- Right arm and hand of a toy dragon, rocking 10° each way about a level shoulder axis.
- Datum: the shoulder axis, and distances outward from the toy's middle plane.
- Shaft: 3 mm steel hexagon, ending at 34 mm. With the hand at the top of its swing, one corner leans 10° rearward from upright.
- Body: a 7.3 mm bearing bore round the shaft, with its outer face at 28.9 mm. A lever turns inside, up to 19.7 mm.
- A separate coloured claw, 4.4 mm thick, is centred at 42.6 mm. Its tenon, 6 mm long and 4.4 mm high, reaches in to 33.2 mm, centred 36.5 mm ahead of the axis and 16.3 mm below.
- Fitted once the body is closed, by one push from outside.
- A child pulls with 90 N.
- 100,000 a year.

Because the arm goes on from outside, with the body already closed, bearing, drive and fastening all sit on one peg. It is about 7 mm across, runs in the body's bore and ends at 21 mm, 1.3 mm short of the lever.

Inside, the hexagon seat is 12 mm long. The first 7 mm taper, to find the flats and ease the push. The last 5 mm are straight and 0.08 mm under the shaft, which gives the grip. Whether that press fit holds 90 N must be tested; glue is the fallback.

The arm is ABS, moulded with its parting along its length. Upper arm and forearm are cored from the side that faces the body, which leaves a wall of about 1.7 mm in the upper arm and a clean outside. The inner face lies 0.3 mm farther out than the bearing's face, but the hollow covers that face, so the two never meet. What stops the push is the shaft, at the end of its seat at 34 mm.

The claw lies in a rebate that is open above and below, and its tenon enters a blind mortise with 0.2 mm left at the end for glue.

The part in build123d (millimetres):

```python
"""Right arm, with the hand at the top of its swing: the left arm is built at +x and mirrored to -x.

x = 0 is the toy's middle plane, -y is ahead and z is up. The shoulder axis runs along x at y = -52.5, z = 95.5.
"""

import math
from functools import cache
from build123d import *

SIDE = Plane.YZ
END = Plane.XZ
THIN = 1.6
DRAFT, RIB_DRAFT = 3, 0.6
END_PLAY = 0.2
BLIND_LEAD = 0.6
SHOULDER = (-52.5, 95.5)
CAM_THROW = 3.6
SPRING_LEVER, ARM_LEVER = 14, 20.7
ARM_PEG = 7
ARM_SEAM, ARM_INNER = 33, 29.2
ARM_GRIP, ARM_PRESS = 12, 5  # on the hexagon shaft: the seat tapers in to a straight end
UPPER_ARM = [(-61.5, 96, 5), (-56, 106, 6), (-43, 105, 7), (-42.5, 90, 6), (-52, 78, 2), (-62, 80, 2)]
FOREARM = [(-58, 87, 1), (-71.5, 87, 1), (-74, 84.5, 1), (-82, 84), (-82, 74.5), (-62, 75.5, 1), (-58, 78)]
WRIST = [(-79.5, 85.3, 0.8), (-84, 85, 0.8), (-83.5, 73, 0.8), (-79, 73.2, 0.8)]
INNER_FINGER = [(-82, 84), (-90, 84.3, 3), (-93.5, 80.5), (-97.5, 82, 2), (-106, 75, 5), (-110, 62, 1.4),
                (-107.2, 60.8, 1.4), (-101.5, 70.3, 4), (-92, 74.3, 2), (-82, 75)]
OUTER_FINGER = [(-82, 83.7), (-91, 84, 3), (-95.5, 79, 2), (-92, 74.6, 1), (-82, 75.2)]
HAND_CLAW, CLAW_X = [(-85, 82.4, 1), (-92.5, 82.4, 2), (-103.5, 74, 6), (-109.3, 59.3, 1.6), (-106, 57.8, 1.6), (-98.6, 68.4, 5), (-90, 75.6, 2), (-85, 76.2, 1)], 42.6
CLAW_TENON, CLAW_TENON_END = [(-92, 77, 0.8), (-86, 77, 0.8), (-86, 81.4, 0.8), (-92, 81.4, 0.8)], 33.2  # it stands in a blind mortise of the hand
CLAW_HALF, CLAW_ROOT, CLAW_TAPER = 2.2, 80, 0.045
ARM_PLATE = [(-58, 101.5), (-51.5, 100.5), (-51.5, 95), (-48.5, 94), (-48.2, 99), (-46, 98), (-47.5, 88.5), (-59, 94.5)]
ELBOW, ELBOW_D = (-56, 79), 8.8
SHAFT_AF = 3
SHAFT_HALF = 34
HEX_PRESS = 0.08
SEAT_AF = SHAFT_AF - HEX_PRESS


def slope(degrees):
    return math.tan(math.radians(degrees))


def polar(centre, radius, degrees):
    return (centre[0] + radius * math.cos(math.radians(degrees)), centre[1] + radius * math.sin(math.radians(degrees)))


def box(u0, v0, u1, v1, s=0):
    return [(u0, v0, s), (u1, v0, s), (u1, v1, s), (u0, v1, s)]


def ring(corners, height=0, inset=0, plane=SIDE, rise=0):
    """The corners in space, moved in by inset; rise tips them along v."""
    flat = [Vector(c[0], c[1]) for c in corners]
    ways = [b - a for a, b in zip(flat, flat[1:] + flat[:1])]
    hand = math.copysign(1, sum(p.cross(w).Z for p, w in zip(flat, ways)))
    inward = [Vector(-w.Y, w.X).normalized() * hand for w in ways]
    moved = [p + (inward[k - 1] + inward[k]) * (inset / (1 + inward[k - 1].dot(inward[k]))) for k, p in enumerate(flat)]
    return [plane.origin + plane.x_dir * p.X + plane.y_dir * p.Y + plane.z_dir * (height + rise * p.Y) for p in moved]


def rounding(corners):
    """For each corner, the shares of the side before and the side after that its rounding takes."""
    share = lambda c, other: 0 if len(c) < 3 else 0.5 if c[2] > 0.42 * math.dist(c[:2], other[:2]) else c[2] / math.dist(c[:2], other[:2])
    return [(share(c, corners[k - 1]), share(c, corners[(k + 1) % len(corners)])) for k, c in enumerate(corners)]


def curves(points, shares):
    """The poles of each side and each rounded corner of a ring."""
    poles = []
    for k, b in enumerate(points):
        a, c, (before, after), next_before = points[k - 1], points[(k + 1) % len(points)], shares[k], shares[(k + 1) % len(points)][0]
        if after:
            poles.append([b + (a - b) * before, b, b + (c - b) * after])
        if after + next_before < 0.999:
            poles.append([b + (c - b) * after, c + (b - c) * next_before])
    return poles


def flat_face(poles):
    return Face(Wire([Edge.make_line(*p) if len(p) == 2 else Edge.make_bezier(*p) for p in poles]))


def lofted(spans, shares):
    """A solid whose spans each run from their first ring to their last, steered by the rings between."""
    spans = [[curves(r, shares) for r in span] for span in spans]
    faces = [flat_face(spans[0][0]), flat_face(spans[-1][-1])]
    for net in (net for span in spans for net in zip(*span)):
        straight = len(net) == len(net[0]) == 2
        faces.append(Face(Wire.make_polygon([*net[0], *reversed(net[1])])) if straight else Face.make_bezier_surface(net))
    return Solid(Shell(faces))


def plate(corners, start, end, draft=RIB_DRAFT, inset=0, plane=SIDE):
    """The outline at start, drawn to end and narrowing by the draft."""
    if not draft:
        return Solid.extrude(flat_face(curves(ring(corners, start, inset, plane), rounding(corners))), plane.z_dir * (end - start))
    return lofted([[ring(corners, start, inset, plane), ring(corners, end, inset + abs(end - start) * slope(draft), plane)]], rounding(corners))


def crown(corners, start, end, edge, wall=0, plane=SIDE, rise=0, full=0.75):
    way = math.copysign(1, end - start)
    high, roll = abs(end - start) - wall, max(edge - 0.6 * wall, 0.5 * edge)
    guide = [(0, 0), (full * high, full * high * slope(DRAFT)),
             (high - 0.25 * min(roll, high * (1 - full)), 0.35 * roll + 0.65 * high * slope(DRAFT)), (high, roll + high * slope(DRAFT) / 2)]
    return [ring(corners, start + way * h, wall + i, plane, rise * h / high) for h, i in guide]


def dome(corners, *sizes, **more):
    """A drafted body from start to end whose top rolls in by edge; with wall, the room inside it, open at start."""
    return lofted([crown(corners, *sizes, **more)], rounding(corners))


def pebble(corners, half, edge, middle=0, root=0, taper=0):
    """A dome to each side of a parting. From the height root on, each side loses taper for each millimetre up."""
    spans = [crown(corners, middle, middle - half, edge, full=0.6)[::-1], crown(corners, middle, middle + half, edge, full=0.6)]
    return lofted([[[Vector(middle + (p.X - middle) * (1 - taper * (p.Z - root) / half), p.Y, p.Z) for p in r] for r in span]
                   for span in spans], rounding(corners))


def post(at, d, start, end, draft=RIB_DRAFT, plane=SIDE):
    """A round of diameter d at start, narrowing toward end by the draft."""
    base = Plane(plane.from_local_coords((*at, start)), plane.x_dir, plane.z_dir * math.copysign(1, end - start))
    length = abs(end - start)
    return Solid.make_cone(d / 2, d / 2 - length * slope(draft), length, base) if draft else Solid.make_cylinder(d / 2, length, base)


def lead_in(at, d, mouth, way, size=BLIND_LEAD):
    """The chamfer at the mouth of a bore that runs that way along x."""
    return post(at, d + 2 * size, mouth, mouth + way * (size + 0.1), 45)


def hexagon(af, start, end, draft=0):
    """A hexagon along x, with a corner upward."""
    return plate([polar((0, 0), af / math.sqrt(3), 30 + 60 * k) for k in range(6)], start, end, draft)


def arm_pockets():
    """The claw lies in a rebate of the outer finger, and its tenon in a mortise."""
    floor = [(CLAW_X - CLAW_HALF - 0.05 + CLAW_TAPER * (CLAW_ROOT - z), z) for z in (90, 50)]
    rebate = [(y, z + math.copysign(3, z - CLAW_ROOT), *s) for y, z, *s in HAND_CLAW]  # it is open above and below
    return [plate(rebate, CLAW_X - 3, 50, -DRAFT, -0.1) & plate([*floor, (55, 50), (55, 90)], 80, 115, 0, plane=END),
            plate(CLAW_TENON, CLAW_X, CLAW_TENON_END - END_PLAY, RIB_DRAFT, -0.05)]


def arm_notches():
    """The arm is cored out from its inner side, between ribs."""
    bays = [(box(-70, 77, -62, 85.2, 0.5), 41.5), (box(-77.2, 76.6, -71.3, 82.8, 0.5), 41.5),
            (box(-82.5, 76.4, -78.5, 82.6, 0.5), 41.3)]
    return [dome(UPPER_ARM, ARM_INNER - 1, 40, 1.6, THIN + 0.1).cut(plate(box(-70, 70, -45, 83.6), 20, 42, -RIB_DRAFT)),
            *(plate(p, 28, top, 1) for p, top in bays)]


@cache
def make_left_arm():
    with BuildPart() as arm:
        for corners, inner, outer, edge in ((UPPER_ARM, ARM_INNER, 40, 1.6), (FOREARM, 30.2, 43.3, 0.7), (WRIST, 29.6, 44.2, 0.3)):
            add([dome(corners, ARM_SEAM, outer, edge), dome(corners, ARM_SEAM, inner, min(edge, 0.5))])
        add([pebble(INNER_FINGER, CLAW_HALF, 1, ARM_SEAM, CLAW_ROOT, -CLAW_TAPER), dome(OUTER_FINGER, ARM_SEAM, 43, 1.2)])
        add([post(ELBOW, ELBOW_D, ARM_SEAM, 42.5, DRAFT), post(ELBOW, ELBOW_D, ARM_SEAM, 29, DRAFT), plate(ARM_PLATE, 39, 40.6, 0)])
        add([post(ELBOW, 3.6, 43, 36.5, 1), post(ELBOW, 3.6, 28.5, 35, 1), *arm_notches(), *arm_pockets()], mode=Mode.SUBTRACT)
        add(post(SHOULDER, ARM_PEG + 0.15, 38.6, 21, 0.5))  # the peg on the arm shaft
        mouth, straight = SHAFT_HALF - ARM_GRIP, SHAFT_HALF - ARM_PRESS
        holes = [post((0, 0), SHAFT_AF + 1.3, 20, mouth), lead_in((0, 0), SHAFT_AF, mouth, 1), hexagon(SEAT_AF, straight, mouth, -RIB_DRAFT),
                 hexagon(SEAT_AF, straight, SHAFT_HALF), post((0, 0), 2.4, SHAFT_HALF, 38)]
        add([ARM_SHAFT * hole for hole in holes], mode=Mode.SUBTRACT)
    return arm.part


TAIL_SWING, ARM_SWING = (math.degrees(math.asin(CAM_THROW / lever)) for lever in (SPRING_LEVER, ARM_LEVER))
ARM_SHAFT = Pos(0, *SHOULDER) * Rot(-ARM_SWING, 0, 0)
piece = make_left_arm()

with BuildPart() as mirrored:
    add(piece)
    mirror(about=SIDE, mode=Mode.REPLACE)

result = mirrored.part
```
